This piece closes the right flank of a robot's base and comes off whenever the battery is changed. Distances run rearward from the wheel's axis, heights from the floor, in mm.

The front cover ends at -93 and the rear cover starts at 358. Both have their lower edge at 72. Above, a rail's underside lies at 191 as far as 242; behind it the deck's underside is at 211. The supporting posts' faces are 158 from the robot's centreline. The floor plate's edge, at heights 107 to 113, runs 1 mm inside the panel and backs it against knocks. From 245 the side runs inward, to 99.4 from the centreline at the rear cover.

M4 threads in the posts: at -72 (heights 122 and 165), and at 64 and 234 (height 165). The wheel's axle housing passes through the flank; it is 58 wide with its top at 104, rises 3 and drops about 9. The tyre is 24 outside the panel and stays on. Expect knocks from shoes. Twelve a year.

One sheet with one fold follows the flank. I laser-cut it from 2 mm 5052-H32, stiff enough for shoes and easy to bend, fold it by 27.4 degrees where the side turns inward, and paint it.

The upper edge is stepped: it ends 0.3 mm under the rail, and behind the rail climbs to 0.3 mm under the deck. Each end leaves 0.5 mm to its cover.

For the axle housing there is a notch 68 mm wide and 36.5 mm high. That leaves 5 mm on each side for the tilt as the housing swings, and 1.5 mm above its highest point. The notch is open at the bottom, so the panel can be drawn out a little and lifted off between posts and tyre with the wheel in place.

Four 4.5 mm holes take the M4 screws. All of them can be reached past the tyre.

CAD program (build123d, mm):

```python
"""Right side panel. x runs rearward from 20 mm behind the wheel's axis, y to the right from the robot's centreline, z up from the floor."""

import math
from functools import cache
from build123d import *

X, Y, Z = Vector(1, 0, 0), Vector(0, 1, 0), Vector(0, 0, 1)
CUT = Mode.SUBTRACT
CLEAR = {2.5: 2.9, 3: 3.4, 4: 4.5, 5: 5.5, 6: 6.6, 8: 9}
DECK, DECK_T = 215, 4
FLOOR, FLOOR_T = 113, 6  # top of the floor plate
UNDER = FLOOR - FLOOR_T
SKIRT, SKIN = 72, 2
NOSE, FLANK, TAPER, TAIL, TAIL_HALF = -138, 158, 225, 410, 62  # plan, inside the skin
NOSE_R, NOSE_RETURN, TAIL_RETURN = 12, -113, 338
BAR = 20
RAIL = DECK - DECK_T - BAR
CORNER_POST_X, CORNER_SCREW, POST_X = NOSE + NOSE_R + BAR, 14, (44, 214)
PANEL_SCREW_Z = (122, 165)
WHEEL_X = -20
BLOCK_W = 58


def block(xs, ys, zs, mode=Mode.ADD):
    with Locations((min(xs), min(ys), min(zs))):
        Box(*(abs(b - a) for a, b in (xs, ys, zs)), align=Align.MIN, mode=mode)


def rods(points, way, d, length, mode=Mode.ADD):
    """Cylinders that start at the points and run along way."""
    with Locations(*[Plane(Vector(p), z_dir=way) for p in points]):
        Cylinder(d / 2, length, align=(Align.CENTER, Align.CENTER, Align.MIN), mode=mode)


def holes(points, way, d, depth):
    rods(points, way, d, depth, CUT)


def outline(corners):
    """A face through corners in space; a fourth number rounds that corner."""
    face = Face(Wire.make_polygon([Vector(c[:3]) for c in corners]))
    for c in corners:
        if len(c) > 3:
            face = face.fillet_2d(c[3], [min(face.vertices(), key=lambda v: (Vector(v) - Vector(c[:3])).length)])
    return face


def prism(axis, corners, span, mode=Mode.ADD):
    """An outline in the two other coordinates (a third number rounds a corner), extruded along x, y or z."""
    k = "xyz".index(axis)
    face = outline([(*c[:k], span[0], *c[k:]) for c in corners])
    extrude(face, span[1] - span[0], dir=(X, Y, Z)[k], mode=mode)


def rounded_box(w, h, r, u=0, v=0):
    return [(u + a * w / 2, v + b * h / 2, r) for a, b in ((-1, -1), (1, -1), (1, 1), (-1, 1))]


def folded(facets, t, toward, radius=None):
    """Sheet of thickness t, folded from (corners, parent) facets. The corners lie on one face of the sheet, and the metal
    lies on the side 'toward' of the first facet. A facet's first two corners are its bend line on the parent."""
    radius = radius or t
    faces = [outline(corners) for corners, _ in facets]
    normals = [faces[0].normal_at() * math.copysign(1, faces[0].normal_at().dot(toward))]
    bends = []
    for k, (corners, parent) in enumerate(facets[1:], 1):
        a, b = Vector(corners[0][:3]), Vector(corners[1][:3])
        line, middle = (b - a).normalized(), (a + b) / 2
        inward = [f.normal_at().cross(line) for f in (faces[parent], faces[k])]
        back, on = [u if f.is_inside(middle + u * 0.5) else -u for u, f in zip(inward, (faces[parent], faces[k]))]
        normals.append(line.cross(on) * -math.copysign(1, line.cross(back).dot(normals[parent])))
        angle, outside = (-back).get_angle(on), on.dot(normals[parent]) > 0
        r = radius + t * outside
        setback, spans = r * math.tan(math.radians(angle / 2)), []
        for i, u in ((parent, back), (k, on)):
            strip = Solid.make_box((b - a).length + 24, setback + 1, 2, Plane(a - line * 12 - u - line.cross(u), x_dir=line, z_dir=line.cross(u)))
            faces[i] = faces[i].cut(strip).faces()[0]
            ends = [(Vector(v) - a).dot(line) for v in faces[i].vertices() if abs((Vector(v) - a).dot(u) - setback) < 1e-4]
            spans.append((min(ends), max(ends)))
        p, q = (a + back * setback + line * s for s in (max(s[0] for s in spans), min(s[1] for s in spans)))
        n = normals[parent]
        axis = Axis(p + n * (r if outside else -r), (-back).cross(on))
        bends.append(Solid.revolve(Face(Wire.make_polygon([p, q, q + n * t, p + n * t])), angle, axis))
    flats = [Solid.extrude(f, n * t) for f, n in zip(faces, normals)]
    return flats[0].fuse(*flats[1:], *bends, tol=1e-4).clean()


def wall_of(plan, bottom, top):
    """Facets of an upright wall, folded through a plan of (x, y)."""
    return [([(*a, bottom), (*a, top), (*b, top), (*b, bottom)], k - 1) for k, (a, b) in enumerate(zip(plan, plan[1:]))]


def flank_y(x):
    """The inside of the base's skin at x."""
    return FLANK - max(x - TAPER, 0) * (FLANK - TAIL_HALF) / (TAIL - TAPER)


SIDE_SCREWS = [(CORNER_POST_X + CORNER_SCREW, z) for z in PANEL_SCREW_Z] + [(x, PANEL_SCREW_Z[1]) for x in POST_X]


def panel_screws(points, s):
    return [(x, s * (FLANK + SKIN), z) for x, z in points]


@cache
def make_right_side_panel():
    start, end, top = NOSE_RETURN + 0.5, TAIL_RETURN - 0.5, DECK - DECK_T - 0.3
    with BuildPart() as p:
        add(folded(wall_of([(start, FLANK), (TAPER, FLANK), (end, flank_y(end))], SKIRT, top), SKIN, Y))
        block((start, TAPER - 2.5), (FLANK - 1, FLANK + 3), (RAIL - 0.3, DECK), CUT)
        prism("y", rounded_box(BLOCK_W + 10, 2 * (UNDER + 1.5 - SKIRT), 1, WHEEL_X, SKIRT), (FLANK - 1, FLANK + 3), CUT)  # the axle block swings in it
        holes(panel_screws(SIDE_SCREWS, 1), -Y, CLEAR[4], SKIN)
    return p.part


result = make_right_side_panel()
```
